The deck closes a robot's hull and carries its slewing arm. Datum: middle of the front edge, x rearward, y to the right, in mm.

- Hull rim 685 x 250, with M4 threads at y ±115, x 35, 125, 215, 275, 385, 455, 530, 611; also (11; -32, 32, 95) and (680; ±32, ±95).
- Four frame feet share M4 threads at y ±115, x 552.5, 577.5, 644.5, 669.5.
- Two cable clips lie on the deck, under button heads of the rim screws at (530, -115) and (611, -115).
- Slewing bearing below, centred at (110, 0): M5 screws from below on a 105 circle, at 22.5° from x and every 45°, without the two at greatest y. They enter 5.5. A 76 hub turns inside, and the bearing's 85 inner ring right under the deck. Round the hub, a 90 x 2.5 O-ring seals on the deck's top.
- 8 mm stop pin at (110, 66).
- Batteries, 151 x 196 together, lift out round (560, 0).
- Lid, M5: (490, ±115), (677, ±60). Tool cup, M5: (313, -100).
- Socket panel, 110 x 192 round (382, -12), M4: x 333, 431; y -102, -12, 78.
- Arm moment 185 N m, slewed up to 45°; a strain sensor behind the bearing reads it.
- Rain. 150 a year.

A flat plate does all of this, so I laser cut it from 6061-T6, then drill, countersink and tap it, and ream the stop pin's hole.

The thickness is 6 mm, set by the bearing's screws. With the arm slewed to 45°, the worst of the six pulls with about 1.6 kN. Over 5.5 mm of M5 thread that is roughly 25 MPa in shear. Six millimetres also takes the M4 countersinks, 2.2 mm deep, with sound metal below them. But the four screws along the rear edge sit only 5 mm from it, where a countersink 9 mm wide would leave a lip of 0.5 mm at the top, which the screw heads can bulge. So these four have plain 4.5 mm holes, for button-head screws.

There are three openings: 87 mm round for the turning hub, 181 x 198 mm for the batteries, and 86 x 168 mm under the socket panel, which leaves 12 mm of seat all round for a gasket. Behind the bearing the plate stays whole, so the sensor reads clean bending.

Most screws along the rim are countersunk, while those of the rear edge, the frame feet and the two cable clips have plain holes. The stop pin's hole is 0.02 mm under size, for a press fit.

CAD program (CadQuery, mm):

```python
"""Deck. The front edge is at x = 15 here, so every x is 15 more than in the brief; the plate lies from z = 167 to its top at 173."""

import math
import cadquery as cq


def polar(radius, angle):
    return (radius * math.cos(math.radians(angle)), radius * math.sin(math.radians(angle)))


def bolt_circle(d, count, start=0):
    return [polar(d / 2, start + 360 * k / count) for k in range(count)]


BOTH = (-1, 1)
CLEAR = {2: 2.4, 2.5: 2.9, 3: 3.4, 4: 4.5, 5: 5.5, 6: 6.6, 8: 9}  # ISO 273 medium
SUNK = 2.24  # ISO 10642 head over thread diameter
PRESS = 0.02  # the stop pin's hole is that much under size
HULL_X = (15, 700)
HULL_Y = 125
DECK_UNDER, DECK_TOP = 167, 173
DECK_SCREW_X, CLIP_X = (50, 140, 230, 290, 400, 470, 545, 626), (545, 626)
END_SCREWS = [(x, y) for x in (HULL_X[0] + 11, HULL_X[1] - 5) for y in (-32, 32, 95)] + [(HULL_X[1] - 5, -95)]
LID_SCREWS = [(505, -115), (505, 115), (692, -60), (692, 60)]
HATCH = ((493, 674), (-99, 99))
PANEL = ((342, 452), (-108, 84))
PANEL_SCREWS = [(x, y) for x in (348, 446) for y in (-102, -12, 78)]
TOOL_SOCKET = (328, -100)
TURRET_X = 125
SLEW_OUTER = bolt_circle(105, 8, 22.5)
DISH_SCREWS = [p for p in SLEW_OUTER if p[1] < 40]
TURRET_STOP_RADIUS = 66
TURRET_STOP = (8, 14)
FRAME_X = (580, 672)
FRAME_Y = 115
FOOT_SCREW = 12.5


def block(x, y, z, radius):
    """A block between limits, with its upright edges rounded."""
    return (
        cq.Workplane("XY")
        .box(x[1] - x[0], y[1] - y[0], z[1] - z[0])
        .edges("|Z")
        .fillet(radius)
        .translate((sum(x) / 2, sum(y) / 2, sum(z) / 2))
    )


def shifted(points, by):
    return [(x + by[0], y + by[1]) for x, y in points]


def panel_window():
    return [(a + 12, b - 12) for a, b in PANEL]


def ledge_holes():
    return [*DECK_SCREW_X, *(x + s * FOOT_SCREW for x in FRAME_X for s in BOTH)]


def deck_holes():
    return [(x, s * FRAME_Y) for x in ledge_holes() for s in BOTH] + END_SCREWS


z = (DECK_UNDER, DECK_TOP)
# the rear four stay plain, too near the edge for a countersink
sunk_holes = [(x, s * FRAME_Y) for x in DECK_SCREW_X for s in BOTH if x not in CLIP_X or s > 0] + END_SCREWS[:3]
plain_holes = [p for p in deck_holes() if p not in sunk_holes]

deck = (
    block(HULL_X, (-HULL_Y, HULL_Y), z, 3)
    .cut(block(*HATCH, z, 2))
    .cut(block(*panel_window(), z, 3))
    .faces(">Z")
    .workplane(origin=(0, 0, DECK_TOP))
    .tag("top")
    .pushPoints([(TURRET_X, 0)])
    .hole(87)
    .workplaneFromTagged("top")
    .pushPoints(plain_holes)
    .hole(CLEAR[4])
    .workplaneFromTagged("top")
    .pushPoints(sunk_holes)
    .cskHole(CLEAR[4], SUNK * 4, 90)
    .workplaneFromTagged("top")
    .pushPoints(shifted(DISH_SCREWS, (TURRET_X, 0)) + LID_SCREWS + [TOOL_SOCKET])
    .hole(5)
    .workplaneFromTagged("top")
    .pushPoints(PANEL_SCREWS)
    .hole(4)
    .workplaneFromTagged("top")
    .pushPoints([(TURRET_X, TURRET_STOP_RADIUS)])
    .hole(TURRET_STOP[0] - PRESS)
)

result = deck
```
